A glass window, 30 mm across and 2 mm thick, seals the lens of a sewer camera and needs something to hold it down. It lies on an O-ring at the bottom of a round recess in an aluminium face plate, 33 mm across and 3.5 mm deep; that floor is the datum. The glass must end up resting at floor level, with the O-ring squeezed below it. Nothing may stand above the face, where dirt would catch, and the picture needs a clear opening of at least 20 mm. Gas inside pushes outward with up to 1 bar, or about 55 N. Scratched windows are replaced in the workshop. 150 crawlers a year have one each.

Windows get replaced, so glue is out, and there is no room for screws round the glass. The ring itself becomes the screw: M33 x 0.75 on its outside, turned from 6061 bar and anodised grey.

It is 3.5 mm high, so it bottoms on the recess floor and ends flush with the face. A counterbore 30.2 mm wide and 2 mm deep takes the glass. Its depth equals the glass, so when the ring is home the glass is at floor level and the O-ring has its set squeeze, however hard the ring is tightened.

The remaining 1.5 mm forms a lip over the glass with a 23 mm opening. The lip covers 3.5 mm of the edge all round, ample for 55 N. The front has no spanner holes to gather dirt; a rubber pad pressed on it turns the ring.

The part in CadQuery (millimetres):

```python
"""Window ring. The recess floor is at z = 33.5, not at 0; z points outward, to the face at z = 37."""

import cadquery as cq

FACE_Z = 37
LENS_D, RING_D, WINDOW_D, WINDOW_T, WINDOW_Z = 23, 33, 30, 2, 33.5

floor = cq.Workplane("XY", origin=(0, 0, WINDOW_Z))
window = floor.circle((WINDOW_D + 0.2) / 2).extrude(WINDOW_T)

result = (
    cq.Workplane("XY", origin=(0, 0, WINDOW_Z))
    .circle(RING_D / 2)
    .extrude(FACE_Z - WINDOW_Z)
    .faces("<Z")
    .edges()
    .chamfer(0.3)
    .faces(">Z")
    .workplane()
    .hole(LENS_D)
    .cut(window)
)
```
